- Plugs the free end of a robot's brush roller and carries it in a bearing.
- Datum: roller axis and the end face of the roller's core.
- Core: ABS tube, 22 mm outside, 10 mm bore. Four T-slots, 7 to 9.2 mm from the axis, hold rubber and bristle strips, which must not slide out.
- Bearing 685 (5 x 11 x 5 mm), from 6.5 to 11.5 mm beyond the core; its inner ring is 6.9 mm across.
- The bearing's holder, 22 mm across, begins 4.7 mm beyond the core.
- Radial load at the bearing: 3.5 N at a jam; 1,200 rpm.
- Hair winds along the roller and must be kept from the bearing.
- Quantity: 100,000 a year.

Plug, strip stop, hair guard and journal lie on one axis, so a single ABS moulding can be all four, and ABS bonds well to the core.

A spigot 10 mm long and 9.96 mm across enters the core with just enough room for adhesive. The flange is 29 mm across and 2 mm thick. It covers the T-slots, shutting the strips in, and stands 3.5 mm proud of the bearing holder's rim all round, so hair has to climb over it. It leaves 2.7 mm to the holder.

A 6.8 mm neck then reaches the bearing and touches only its inner ring. The journal is 5.09 mm across for a press fit. At a jam the neck's root carries 3.5 x 7 = 25 N mm, under 1 MPa, so steel is not needed. The middle is cored out to leave walls of 1.6 to 2.3 mm, which keeps the journal from sinking out of round.

The part in build123d (millimetres):

```python
"""Roller idle end."""

import math
from build123d import *

DRAFT, TALL_DRAFT = 1, 0.6  # upright walls lean by so much
SKIN = 2
SEAT = 0.09  # interference of a bearing ring
CORE_BORE = 10
ROLLER_HALF = 71
HOOD_HALF = 78


def level(z):
    return Plane.XY.offset(z)


def drafted(amount, sketch=None, angle=DRAFT, way=(0, 0, 1), mode=Mode.ADD):
    """Extrudes a sketch along way, or against it, so that it narrows by the draft as it goes."""
    pull, solids = Vector(way) * math.copysign(1, amount), []
    for solid in extrude(sketch, abs(amount), dir=pull, mode=Mode.PRIVATE).solids():
        root, *sides, _ = solid.faces().sort_by(Axis((0, 0, 0), pull))
        solids.append(solid.draft(sides, Plane(root.center(), z_dir=pull), angle) if angle else solid)
    add(solids, mode=mode)


def posts(spots, d, root, tip, angle=DRAFT, mode=Mode.ADD):
    """Round bosses or pockets, d across at the root."""
    with BuildSketch(level(root)) as sketch:
        with Locations(*spots):
            Circle(d / 2)
    drafted(tip - root, sketch.sketch, angle, mode=mode)


def holes(spots, d, mouth, end, angle=0):
    posts(spots, d, mouth, end, angle, Mode.SUBTRACT)


AXIS = [(0, 0)]


def roller_plug():
    """A flange that keeps hair from the bearing, on a spigot for the core."""
    posts(AXIS, 29, 0, SKIN, 0)
    posts(AXIS, CORE_BORE - 0.04, 0, -10, TALL_DRAFT)
    holes(AXIS, CORE_BORE - 3.8, -10, 0, DRAFT)


IDLE_SEAT = HOOD_HALF - ROLLER_HALF - 0.5

with BuildPart() as end:
    roller_plug()
    posts(AXIS, 6.8, SKIN, IDLE_SEAT)
    posts(AXIS, 5 + SEAT, IDLE_SEAT, IDLE_SEAT + 5, 0)
    holes(AXIS, 2.2, 0, IDLE_SEAT + 3, DRAFT)

result = end.part
```
